- A hand-tightened collar at the very top of a robot. It clamps the plastic cap beneath it and houses an upward-looking camera.
- Datum: top face of the cap, heights upward.
- Cap: 2.5 thick, with a central hole of 46.
- Post through the hole: M42 x 1.5 outside thread from 1.7 to 11.5.
- Camera on the post's end: flange Ø38 from 11.5 to 13.5, lens top at 45.5.
- Clear window: Ø50, 2 thick, to sit flush at the top and be sealed against wiping.
- Cap's flat top: about Ø180.
- Load: 150 N sideways at the top when people steady the robot. Disinfectant daily.
- Make 400 a year.

This collar gets grabbed, so I make it in metal: 6061-T6, turned and bored from tube, finished in white powder with the thread masked.

The outside is 62 mm, a comfortable grip for tightening without a tool. It bears on the cap in a ring 8 mm wide round the 46 mm hole. The thread is 14 mm long and engages the post's full 9.8 mm, about six turns.

Above the thread the bore is 40.4 mm, the thread's own core size, so one boring cut serves both. The camera's flange has 1.2 mm round it. The height of 50 mm puts the window's underside at 48, which leaves 2.5 mm over the lens.

A recess 50.4 mm wide and 2 mm deep takes the window flush, on a ledge 5 mm wide for the adhesive. The wall is 10.8 mm thick, far more than 150 N needs; the grip diameter and the camera set it. The outer top edge and the thread's mouth have 0.5 mm chamfers.

CAD program (FreeCAD, mm):

```python
"""Stub. Screws on to the post by hand."""

import FreeCAD as App
import Part
from FreeCAD import Vector

STUB_D, STUB_H, STUB_CHAMFER = 62, 50, 0.5
STUB_THREAD = 42
STUB_THREAD_L = 14
STUB_BORE = 40.4
PANE_D = 50
PANE_T = 2
STUB_RECESS = PANE_D + 0.4


def turned(*profile):
    """A body of revolution about z through the points (radius, z)."""
    points = [Vector(x, 0, z) for x, z in profile]
    half = Part.Face(Part.makePolygon(points + points[:1]))
    return half.revolve(Vector(0, 0, 0), Vector(0, 0, 1), 360)


r, bore, mouth, recess = STUB_D / 2, STUB_BORE / 2, STUB_THREAD / 2, STUB_RECESS / 2
stub = turned((mouth + STUB_CHAMFER, 0), (r, 0), (r, STUB_H - STUB_CHAMFER), (r - STUB_CHAMFER, STUB_H), (recess, STUB_H), (recess, STUB_H - PANE_T),
              (bore, STUB_H - PANE_T), (bore, STUB_THREAD_L), (mouth, STUB_THREAD_L), (mouth, STUB_CHAMFER))

result = stub
Part.show(result)
```
